Dusty air rises through a 32 mm pipe in a robot vacuum's dock and must turn sideways into a disposable bag. This part makes the turn and holds the bag's card collar, 50 mm square and 1.6 mm thick, which the owner slides in from above. On the seal's side the card's lower edge is bevelled to 0.8 mm, over a height of 4 mm. Datum is the pipe's axis at its top end. The bag's 32 mm hole is centred 20 mm up, and the collar's lower edge stops 8 mm below the datum. A foam seal, 42 mm square and 4 mm thick, should be squeezed to 2.9 mm. A microswitch of 12.8 × 6.5 × 5.8 mm must feel the collar's lower edge. The chamber's wall is 18.7 mm behind the axis, the bag begins 32 mm in front, and the lid is 54.8 mm up. Suction of 16 kPa can pull the collar off its seal with 28 N. We build 100,000 docks a year, with one of these in each.

An elbow and a pair of rails are enough, and both fit in one ABS injection moulding. The elbow sits 10 mm over the pipe. Its outside radius is 18.4 mm at most and narrows downward, so it clears the chamber's wall.

The seal's face stands 23 mm in front of the axis. The slot in front of it is 4.5 mm deep at the height of the outlet's middle, which is 2.9 mm of foam and 1.6 mm of card. Its draft leaves the foam 3.3 mm thick at its top edge and 2.5 mm at its lower edge, so 2.9 mm is the mean, and the foam is squeezed by at least 0.7 mm all round. Rails 2.2 mm thick overlap the card by about 4 mm on each side. With 28 N spread over two rails of 50 mm, they bend at under 2 MPa. The slot is open at the top, where it is 1.4 mm wider than the card; its draft leaves 0.5 mm at the foot. At the foam's top edge the draft makes the slot 4.9 mm deep, so 0.9 mm stays free beside the 4 mm foam. The card's bevelled edge of 0.8 mm enters there and presses the foam back as the bag slides in.

A cradle below the slot holds the microswitch, so only a fully seated collar presses it. The outlet is 24 mm square and needs a slide. At 568 mm² it is the narrowest place in this elbow, which I accept to keep a broad face for the seal.

The model, in FreeCAD:

```python
"""Bag holder. x runs forward from the pipe's axis, and z up from the floor under the dock: the pipe's top end is at z = 252."""

import math
import FreeCAD as App
import Part
from FreeCAD import Vector

WALL = 2
DRAFT = 0.6
TIGHT = 0.04
CORNER = 1
SHUT = 3.5  # lean of the edges along which a mould's halves shut on each other
SWITCH = (12.8, 6.5, 5.8)
PIPE_D = 32
PIPE_Z = (52, 252)
BAG_PORT_Z = 272


def disc(d, z0, z1):
    """A round prism, true to size at z0, drawn in by the draft on its way to z1."""
    height = abs(z1 - z0)
    inset = height * math.tan(math.radians(DRAFT))
    return Part.makeCone(d / 2, d / 2 - inset, height, Vector(0, 0, z0), Vector(0, 0, z1 - z0))


def rect(x0, x1, y0, y1, z, r=0):
    if not r:
        return Part.makePolygon([Vector(x, y, z) for x, y in ((x0, y0), (x1, y0), (x1, y1), (x0, y1), (x0, y0))])
    centres = ((x1 - r, y1 - r), (x0 + r, y1 - r), (x0 + r, y0 + r), (x1 - r, y0 + r))
    arcs = []
    for i, (x, y) in enumerate(centres):
        circle = Part.Circle(Vector(x, y, z), Vector(0, 0, 1), r)
        arcs.append(Part.ArcOfCircle(circle, i * math.pi / 2, (i + 1) * math.pi / 2).toShape())
    edges = []
    for i, arc in enumerate(arcs):
        following = arcs[(i + 1) % 4]
        edges += [arc, Part.makeLine(arc.Vertexes[-1].Point, following.Vertexes[0].Point)]
    return Part.Wire(edges)


def centred(w, h, at=(0, 0), grow=0):
    return at[0] - w / 2 - grow, at[0] + w / 2 + grow, at[1] - h / 2 - grow, at[1] + h / 2 + grow


def prism(x0, x1, y0, y1, z0, z1, draft=DRAFT, r=0):
    """The rectangle, true to size at z0, drawn in by the draft on its way to z1."""
    inset = abs(z1 - z0) * math.tan(math.radians(draft))
    start = rect(x0, x1, y0, y1, z0, r)
    end = rect(x0 + inset, x1 - inset, y0 + inset, y1 - inset, z1, r - inset if r else 0)
    return Part.makeLoft([start, end], True, True)


# sketches in (y, z), with depths toward +x, where the bag is
SIDE = App.Placement(Vector(0, 0, 0), App.Rotation(Vector(1, 1, 1), 120))
HOLDER_X, HOLDER_Z, HOLDER_PORT, HOLDER_DRAFT, RAIL_LIP = 23, (PIPE_Z[1] - 10, BAG_PORT_Z + 22), 24, 0.5, 4
COLLAR = (50, 1.6)
COLLAR_GAP = 2.9
COLLAR_X, COLLAR_Z = HOLDER_X + COLLAR_GAP, HOLDER_Z[0] + WALL
BAG_SWITCH_X = COLLAR_X + COLLAR[1] / 2
BAG_SWITCH_Z = COLLAR_Z - 6.1


def between_rails(back):
    """The gap between the lower halves of the holder's rails, whose edges lean for the mould."""
    return prism(back, HOLDER_X + 18, RAIL_LIP - COLLAR[0] / 2, COLLAR[0] / 2 - RAIL_LIP, BAG_PORT_Z, COLLAR_Z, SHUT)


def bag_holder_blank():
    """The elbow on the riser pipe, with two rails that press the bag's card collar onto its seal, and under them a cradle for the bag switch."""
    low, high = HOLDER_Z
    half, duct, lean = COLLAR[0] / 2, HOLDER_PORT / 2 + WALL, (high - BAG_PORT_Z) * math.tan(math.radians(HOLDER_DRAFT))
    switch, foot = (SWITCH[2], SWITCH[0], (BAG_SWITCH_X, 0)), BAG_SWITCH_Z - 1.5

    pads = []
    for way, end, lip in ((-1, low, RAIL_LIP + 3), (1, high, RAIL_LIP)):
        pads.append(disc(PIPE_D + 4.8, BAG_PORT_Z, end))
        pads.append(prism(HOLDER_X - 2, HOLDER_X + 0.7, -half - 2.6, half + 2.6, BAG_PORT_Z, end))
        for side in (-1, 1):
            y0, y1 = sorted((side * (half - lip), side * (half + 2.6)))
            pads.append(prism(HOLDER_X - 1, COLLAR_X + COLLAR[1] + 2.2, y0, y1, BAG_PORT_Z, end))
        pads.append(prism(0, HOLDER_X - 1, -duct, duct, BAG_PORT_Z, BAG_PORT_Z + way * duct))
    holder = pads[0].multiFuse(pads[1:]).removeSplitter()

    holder = holder.cut(prism(HOLDER_X - lean, COLLAR_X + COLLAR[1] + lean, -half - 0.7, half + 0.7, high, COLLAR_Z, HOLDER_DRAFT))
    holder = holder.cut(between_rails(HOLDER_X + 1))
    holder = holder.fuse(prism(*centred(*switch, 1.7), COLLAR_Z, foot - 1.5)).removeSplitter()
    grow = (COLLAR_Z - foot) * math.tan(math.radians(HOLDER_DRAFT)) - TIGHT
    holder = holder.cut(prism(*centred(*switch, grow), COLLAR_Z, foot, HOLDER_DRAFT))
    holder = holder.cut(prism(*centred(2.6, SWITCH[0] - 1, (BAG_SWITCH_X, 0)), foot, foot - 1.5, 0))  # for the switch's tags
    holder = holder.cut(disc(PIPE_D + 0.3, low, PIPE_Z[1]))
    bore = disc(PIPE_D - 1, PIPE_Z[1], high - WALL)
    bore = bore.makeFillet(CORNER, [e for e in bore.Edges if e.BoundBox.ZMin > high - WALL - 0.1])
    return holder.cut(bore)


def bag_holder_slides():
    core = prism(*centred(HOLDER_PORT, HOLDER_PORT, (0, BAG_PORT_Z)), HOLDER_X + 1, 6, r=3)
    return [core.transformed(SIDE.toMatrix())]


blank = bag_holder_blank()
slides = bag_holder_slides()

result = blank.cut(slides).removeSplitter()
Part.show(result)
```
